Design the nozzle that rinses the outer half of a 508 mm polishing pad in front of the polishing head. It screws into the left end of a water manifold that hangs over the pad. Positions are from the centre of the pad's face.

- Manifold end face: 170 mm to the left, 185 mm to the front. It is flat, 34 mm high and 30 mm deep from front to rear.
- Port in the middle of that face: G1/4, 12 mm of thread, axis level and 197 mm above the pad, opening to the left.
- The manifold's underside is 31 mm below that axis, and the water must pass clear of it.
- The water lands as a flat fan, spread from front to rear, with its middle about 60 mm to the left and 190 mm to the front.
- The head's rim passes 62 mm behind the port's axis.
- Deionised water at 0.2 MPa, at most 6 L/min.
- Slurry splashes of pH 2 to 11, 20 to 50 °C.
- Yearly need: 30.

The port points away from the pad's centre, so the nozzle has to throw its water back. The line of its slit crosses the axis 56 mm from the manifold, 226 mm left of the pad's centre, and leans back by 40°. Over the 197 mm drop that brings the fan 197 × tan 40° = 165 mm inward, to about 61 mm. Where it passes the manifold's end it is already 56 / tan 40° = 67 mm below the axis, well under the block.

I turn it from PVDF rod, which resists the slurry and suits 30 a year without a mould. A 28 mm flange seats on the 30 mm deep face, behind a G1/4 threaded stub 10 mm long. The 6 mm bore is blind, so all the water leaves by the slit.

The slit is 2.4 mm wide and breaks into the bore through about 7 mm². At 20 m/s and a discharge factor of 0.6 that passes 5 L/min. The tip is thickened to 17 mm to give the slit longer walls. Where a thread stops is not known beforehand, so the slit is marked with the nozzle tight in its port, then milled. The fan's spread is to be tested.

The part in OpenSCAD (millimetres):

```openscad
// Rinse nozzle. Its slit throws a narrow fan on the pad's outer half, in front of the head.
// The slit is marked with the nozzle tight in its manifold, and then milled.
// The origin is the middle of the manifold's end face, on the port's axis: x to the right, y to the rear, z up.
// In the machine the part is turned by 2 degrees about x, with its slit toward the front: mark it so.
// Over the drop of 197 that brings the fan 197 * tan(2) = 7 forward, from 185 to 192 in front of the pad's centre.

$fn = 96;

G_QUARTER = 13.16;  // ISO 228
PIPE_PITCH = 1.337;
NOZZLE_L = 62;
NOZZLE_TIP_R = 8.5;
NOZZLE_TIP_FILLET = 2;
NOZZLE_THREAD_L = 10;
NOZZLE_BORE = 6;
SLIT_AT = 56;
SLIT_W = 2.4;
SLIT_FLOOR = 3.6;
SLIT_LEAN = 40;

// Profile of a thread from its chamfered tip to the end of its relief, DIN 76.
function male_thread(d, pitch, tip, root) =
    let (
        way = sign(root - tip),
        fall = round(7.5 * pitch) / 10,
        relief = root - way * ceil(2 * pitch)
    )
    [
        [d / 2 - fall, tip],
        [d / 2, tip + way * fall],
        [d / 2, relief],
        [d / 2 - fall, relief],
        [d / 2 - fall, root]
    ];

// Points of a quarter circle, from +x to +y.
function quarter_arc(centre, r) =
    [for (k = [0 : 24]) centre + r * [cos(k * 90 / 24), sin(k * 90 / 24)]];

bore = NOZZLE_BORE / 2;

// Profile (radius, length).
module nozzle_profile() {
    polygon(concat(
        [[bore, -NOZZLE_THREAD_L]],
        male_thread(G_QUARTER, PIPE_PITCH, -NOZZLE_THREAD_L, 0),
        [[14, 0], [14, 4], [7, 16], [7, 48], [NOZZLE_TIP_R, 48]],
        quarter_arc([NOZZLE_TIP_R - NOZZLE_TIP_FILLET, NOZZLE_L - NOZZLE_TIP_FILLET], NOZZLE_TIP_FILLET),
        [[0, NOZZLE_L], [0, SLIT_AT + 2], [bore, SLIT_AT + 2]]
    ));
}

module slit() {
    translate([-SLIT_AT, 0, 0])
        rotate([0, -SLIT_LEAN, 0])
            translate([-SLIT_W / 2, -10, -SLIT_FLOOR - 12])
                cube([SLIT_W, 20, 12]);
}

difference() {
    rotate([0, -90, 0])
        rotate_extrude()
            nozzle_profile();
    slit();
}
```
